Two of these hold an instrument case in an oven panel, one above and one below; that makes 20,000 a year. A fitter puts them on from behind, by hand. The panel is 1.2 to 4 mm thick, and the case's flange rests on its front, which is the datum. Sizes in mm, rearward from there and sideways from the case's centre.
- The case wall is 2 thick and 67.5 wide, and stands up to 1.2 inside the cutout's edge.
- It has four slots, 1.95 wide, centred ±6.25, from 11 to 27 and from 29 to 45. Each widens outward to 3.55 over 4.3, centred 23 and 41 back.
- A rack 8.6 wide starts at 46.3: 0.5 pitch, 0.4 deep, steep faces to the rear.

Drawing out the electronics pulls the case forward with 16 N. A screwdriver on a terminal screw pushes it forward with 40 N, up to 24 mm above or below its centre. The clamp must hold without rattle, come off again without tools, and be rated V-0.

The clamp must spring, hook and latch in one piece, so I mould it in V-0 glass-filled nylon. Four hooks drop through the wide parts of the slots, and the clamp then slides forward. Their toes stand outside the plate's outline, so the mould opens straight, without slides.

A pawl 1.3 mm thick clicks along the rack with four teeth. Lifting its tail with a fingernail frees it. The pawl's foot stands 0.2 mm below the plate and lifts the clamp, which takes up all but 0.05 mm of the hooks' play.

Clicks of 0.5 mm rarely match the panel exactly, so two wings, 64 mm across, bend to take up the rest. They taper from 7.5 to 3 mm. I estimate 36 N at 0.7 mm of bend, still to be tested after creep; two clamps then outdo the 16 N pull. Of the screwdriver's 40 N the nearer clamp takes 34 N, which needs 0.66 mm of bend. A click too few leaves less, so the fitter must push each clamp on until it takes no further click. That leaves 0.9 to 1.4 mm of bend, or 46 to 72 N, which holds while the wings are new. Once creep has eased them, the case can give there by up to 0.5 mm, and springs back. After 1.4 mm the wings' middle meets the panel, which protects them from overbending.

The model, in build123d:

```python
"""Panel clamp. Ratchet clip with two spring wings, four hooks and a pawl.

y runs rearward from the wings' feet, which rest on the panel's back; z runs outward from the plate's underside.
"""

from build123d import *

WALL = 2
CLAMP_W, CLAMP_T, CLAMP_FROM, CLAMP_TO = 14, 2, 10.4, 34
WING_SPAN, WING_ROOT, WING_TIP, NECK_W = 64, 7.5, 3, 4
WING_STROKE = 1.4  # bent so far, the wings meet the panel in the middle and go no further
HOOKS, HOOK_L, HOOK_T, HOOK_TOE, HOOK_PLAY = (13, 31), 4, 1.5, 1.6, 0.25
PAWL_W, PAWL_T, PAWL_L, PAWL_AT, PAWL_TEETH = 8, 1.3, 16, 46, 4
PAWL_DROP = 0.2  # the pawl lifts the clamp against its hooks, so their play takes nothing from the teeth
TOOTH_PITCH = 0.5
TOOTH_L = 0.45
TOOTH_H = 0.4


def ratchet_teeth(count):
    """Section of a row of teeth that ride forward and hold rearward."""
    with BuildSketch() as row, Locations((PAWL_AT, 0)):
        Rectangle((count - 1) * TOOTH_PITCH + TOOTH_L, CLAMP_T, align=Align.MIN)
        with Locations([(k * TOOTH_PITCH, 0) for k in range(count)]):
            Polygon((0, 0), (TOOTH_L, -TOOTH_H), (TOOTH_L, 0), align=None)
    return row.sketch


with BuildPart() as clamp:
    with BuildSketch() as plan:
        end, foot = WING_SPAN / 2, WING_SPAN / 2 - WING_TIP
        Polygon((0, WING_STROKE), (foot, WING_STROKE), (foot, 0), (end, 0), (end, WING_STROKE + WING_TIP),
                (NECK_W / 2, WING_STROKE + WING_ROOT), (NECK_W / 2, CLAMP_FROM), (CLAMP_W / 2, CLAMP_FROM),
                (CLAMP_W / 2, CLAMP_TO), (0, CLAMP_TO), align=None)
        mirror(about=Plane.YZ)
        fillet(plan.vertices().filter_by(lambda v: v.Y < CLAMP_TO), 0.6)
    extrude(amount=CLAMP_T)
    with BuildSketch(Plane.YZ):  # pawl; a fingernail lifts its tail
        with Locations((CLAMP_TO, CLAMP_T - PAWL_T)):
            Rectangle(PAWL_L, PAWL_T, align=Align.MIN)
        add(Pos(0, -PAWL_DROP) * ratchet_teeth(PAWL_TEETH))
    extrude(amount=PAWL_W / 2, both=True)
    with BuildSketch(*[Plane.XZ.offset(-y) for y in HOOKS]):  # hooks
        with Locations((CLAMP_W / 2 - HOOK_T, -WALL - HOOK_PLAY - HOOK_T)):
            Rectangle(HOOK_T, WALL + HOOK_PLAY + HOOK_T, align=Align.MIN)
            Rectangle(HOOK_T + HOOK_TOE, HOOK_T, align=Align.MIN)
        mirror(about=Plane.YZ)
    extrude(amount=HOOK_L / 2, both=True)

result = clamp.part
```
